A humanoid robot's pelvis frame, with its cables, must be closed at the front and at the back. Datum: the middle of the hip axis; x sideways, y to the rear, z up.

- The frame's upper part is 104 mm wide and 84 deep, and ends at z = 126. The torso's floor turns 6 mm above that, and the waist drive's round body, 90 mm across, only 1 mm above it.
- Between x = ±52 the frame is 110 mm round about the hip axis. From there a 106 mm round ring sticks out on each side, to x = ±102.
- The frame's side faces, at x = ±52, have M3 threads at y = ±37.5, z = 64. Screws may enter by 5 mm.
- Down to z = -85 the thighs swing in to 87 mm from the middle; below that they come closer.
- Visible from all sides; it takes knocks but no load.
- It comes off without touching the legs.
- 60 a year, for the fronts and backs of 30 robots.

Since the frame is the same in front and behind, I make the cover symmetrical from left to right and use one piece for both. Each half ends 0.4 mm short of the middle plane, so the seam is 0.8 mm.

It is a shield that narrows from 168 mm at the top to 106 at the bottom, inside the thighs' swing. The PA12 powder print allows a rounded shell with a 2 mm wall and its screw posts in one piece. A mould would need slides for those posts, which point sideways. The 2 mm are measured level: low on the front, where the wall slopes in, it is about 1.5 mm thick.

Two posts, 11 mm thick, reach in to the frame's side faces. Each M3 head sits on a 3 mm floor at the end of a 6.6 mm well. Openings of 111.6 mm clear the hip rings by 2.8 mm all round, and the half slides on from the front or the back. A collar with a 2.5 mm wall rises round the frame's neck to z = 126.

CAD program (CadQuery, mm):

```python
"""Pelvis cover. The shield in front of the pelvis, with half of the waist's collar. The same piece closes the back."""

import cadquery as cq

HIP_X = 177
WAIST_RISE = 126  # from the hip axis up to the frame's top, where the waist drive sits
WALL = 2.5
THIN_WALL = 2
SEAM = 0.8
CLEARANCE = {2.5: 2.9, 3: 3.4, 4: 4.5, 5: 5.5, 6: 6.6, 8: 9}
BOSS_D = 11
BOSS_WELL = 6.6
BOSS_FLOOR = 3
BOSS_LENGTH = 120

SECTION_STEP = 16
PELVIS_RING = 110
PELVIS_NECK_X = 52
PELVIS_COLLAR = (62, 46)
PELVIS_COVER_SCREW = (37.5, 64)
PELVIS_ROWS = [(108, 84, 72), (65, 83, 78), (22, 78, 79), (-35, 69, 70), (-72, 59, 54), (-84, 53, 42)]  # z, half width, half depth
PELVIS_CORNER = 12
PELVIS_BLEND = 8


def section(z, x, y, r):
    """One row of a sculpted body."""
    corners = [cq.Vector(x, -y, z), cq.Vector(x, y, z), cq.Vector(-x, y, z), cq.Vector(-x, -y, z)]
    wire = cq.Wire.makePolygon(corners, close=True)
    return wire.fillet2D(r, wire.Vertices())


def even(rows, step):
    """Rows at even steps, on curves that pass through the given ones and never overshoot them."""
    spans = [abs(b[0] - a[0]) for a, b in zip(rows, rows[1:])]
    rates = [[(v - u) / h for u, v in zip(a, b)] for a, b, h in zip(rows, rows[1:], spans)]
    slopes = [rates[0], *([2 * p * q / (p + q) if p * q > 0 else 0 for p, q in zip(a, b)] for a, b in zip(rates, rates[1:])), rates[-1]]
    count, out = round(sum(spans) / step), []
    for i in range(count + 1):
        s, k = i * sum(spans) / count, 0
        while k < len(spans) - 1 and s > spans[k]:
            s, k = s - spans[k], k + 1
        t, h = s / spans[k], spans[k]
        out.append([(1 + 2 * t) * (1 - t) ** 2 * a + t * (1 - t) ** 2 * h * p + t * t * (3 - 2 * t) * b + t * t * (t - 1) * h * q for a, b, p, q in zip(rows[k], rows[k + 1], slopes[k], slopes[k + 1])])
    return out


def pelvis_skin(depth):
    """The pelvis's sculpted body, inset by a depth on all sides."""
    ends = {0: -depth, len(PELVIS_ROWS) - 1: depth}
    rows = [(z + ends.get(k, 0), x - depth, y - depth) for k, (z, x, y) in enumerate(PELVIS_ROWS)]
    sections = [section(*row, PELVIS_CORNER - depth) for row in even(rows, SECTION_STEP)]
    return (
        cq.Workplane(obj=cq.Solid.makeLoft(sections))
        .faces("<Z").edges().fillet(PELVIS_BLEND - depth)
        .faces(">Z").edges().fillet(PELVIS_BLEND - depth)
    )


def block(x, y, z0, z1, r):
    """An upright block with round corners, x and y to each side of the centre."""
    return cq.Workplane("XY", origin=(0, 0, z0)).rect(2 * x, 2 * y).extrude(z1 - z0).edges("|Z").fillet(r)


top, collar = PELVIS_ROWS[0][0], PELVIS_COLLAR
cover = (
    pelvis_skin(0)
    .cut(pelvis_skin(THIN_WALL))
    .union(block(collar[0], collar[1], top - 1, WAIST_RISE, 6))
    .cut(block(collar[0] - WALL, collar[1] - WALL, top - 4, WAIST_RISE, 3))
)

# Posts from the frame's sides out to the cover's wall, with wells for the screws
within = pelvis_skin(WALL / 2)
for side in (1, -1):
    seat = (side * PELVIS_NECK_X, -PELVIS_COVER_SCREW[0], PELVIS_COVER_SCREW[1])
    floor = (seat[0] + side * BOSS_FLOOR, seat[1], seat[2])
    post = cq.Workplane("YZ", origin=seat).circle(BOSS_D / 2).extrude(side * BOSS_LENGTH).intersect(within)
    hole = cq.Workplane("YZ", origin=seat).circle(CLEARANCE[3] / 2).extrude(side * BOSS_FLOOR)
    well = cq.Workplane("YZ", origin=floor).circle(BOSS_WELL / 2).extrude(side * (BOSS_LENGTH - BOSS_FLOOR))
    cover = cover.union(post).cut(hole).cut(well)

ring = cq.Workplane("YZ").circle(PELVIS_RING / 2 + SEAM).extrude(HIP_X, both=True)
front = cq.Workplane("XY").box(400, 200, 400).translate((0, -100 - SEAM / 2, 0))
cover = cover.cut(ring).intersect(front)

result = cover
```
